A ram lifts a carriage by two leaf chains, each running over a free wheel on the ram's head. Design that wheel.

- Shaft: 25 mm, fixed. The wheel turns on two ball bearings, 25 × 52 × 15 mm.
- Chain: LH0844, 12.7 mm pitch. Allow 14 mm for its height. Its two strands hang with their centrelines 84 mm apart.
- Along the shaft, measured from the ram's axis: the wheel's middle is at 55 mm, the ram head ends at 30 mm, and a hose pulley starts at 80 mm.
- The carriage passes 56 mm in front of the shaft's axis.

With the relief valve open, the chain loads the wheel with 17 kN. It turns slowly, by less than four turns per lift, in dusty air. Two go into each machine, so 200 a year.

Leaf chain has no gaps for teeth, so the wheel is a plain flanged roller. It is turned from C45, which resists the chain plates better than mild steel, and 200 a year suits a lathe.

The strand spacing sets the groove: 84 less 14 gives a bottom diameter of 70 mm. The groove is 22 mm wide, between flanges 6 mm thick and 100 mm across. They guide the chain by 15 mm each side and still clear the carriage by 6 mm.

The wheel is 34 mm wide. A bearing is pressed 15 mm deep into each end, against a shoulder left by the 46 mm middle bore. The bearings thus sit evenly about the chain's middle and share its load. Between their seats and the groove bottom the wall is 9 mm. On the shaft, 8 mm remains on each side for spacers.

CAD program (build123d, mm):

```python
"""Chain wheel. The shaft's axis is z, and z = 0 is the wheel's middle, 55 mm from the ram's axis."""

import math
from build123d import *

CUT = Mode.SUBTRACT
NEST = 0.012
EDGE = 0.5  # chamfer at the mouth of a bore
BEARING_6205 = (25, 52, 15)
CHAIN_R = 42
CHAIN_D = 14
CHAIN_WHEEL_W = 34


def outline(*corners):
    """A face inside corners (x, y) or (x, y, radius)."""
    ends = []
    for before, corner, after in zip(corners[-1:] + corners[:-1], corners, corners[1:] + corners[:1]):
        at = Vector(corner[:2])
        back, on = (Vector(before[:2]) - at).normalized(), (Vector(after[:2]) - at).normalized()
        reach = corner[2] / math.tan(math.radians(back.get_angle(on)) / 2) if len(corner) > 2 else 0
        ends.append((at + back * reach, -back, at + on * reach))
    arcs = [Edge.make_tangent_arc(a, way, b) for a, way, b in ends if a != b]
    lines = [Edge.make_line(a[2], b[0]) for a, b in zip(ends, ends[1:] + ends[:1])]
    face = Face(Wire(arcs + lines))
    return face if face.normal_at().Z > 0 else -face


def steps(start, *lengths, edge=EDGE, inside=False):
    """The (diameter, z) corners of a shaft or bore that begins at z = start and has a diameter d up to each (d, z), with its outside corners chamfered and a lead-in to each seat."""
    way, corners = -1 if inside else 1, []
    for k, (d, end) in enumerate(lengths):
        proud = [not 0 <= j < len(lengths) or way * (d - lengths[j][0]) > 2 * edge for j in (k - 1, k + 1)]
        corners += [(d - 2 * way * edge, start), (d, start + edge)] if proud[0] else [(d, start + (edge if abs(d - lengths[k - 1][0]) < 0.1 else 0))]
        corners += [(d, end - edge), (d - 2 * way * edge, end)] if proud[1] else [(d, end)]
        start = end
    return corners


def revolved(outside, bore=None, grooves=()):
    """The turned body of the part being built. grooves: (bottom diameter, from z, to z)."""
    bore = bore or [(0, outside[0][1]), (0, outside[-1][1])]
    with BuildSketch(Plane.XZ) as section:
        add(outline(*[(d / 2, z) for d, z in outside + bore[::-1]]))
        for d, low, high in grooves:
            with Locations((d / 2, low)):
                Rectangle(max(outside)[0], high - low, align=(Align.MIN, Align.MIN), mode=CUT)
    revolve(section.sketch, Axis.Z)


CHAIN_WHEEL, CHAIN_WHEEL_GROOVES = steps(-CHAIN_WHEEL_W / 2, (100, CHAIN_WHEEL_W / 2), edge=1), [(2 * CHAIN_R - CHAIN_D, -11, 11)]
CHAIN_WHEEL_BORE = steps(-CHAIN_WHEEL_W / 2, (BEARING_6205[1] - NEST, BEARING_6205[2] - CHAIN_WHEEL_W / 2), (46, CHAIN_WHEEL_W / 2 - BEARING_6205[2]), (BEARING_6205[1] - NEST, CHAIN_WHEEL_W / 2), inside=True)

with BuildPart() as wheel:
    revolved(CHAIN_WHEEL, CHAIN_WHEEL_BORE, CHAIN_WHEEL_GROOVES)

result = wheel.part
```
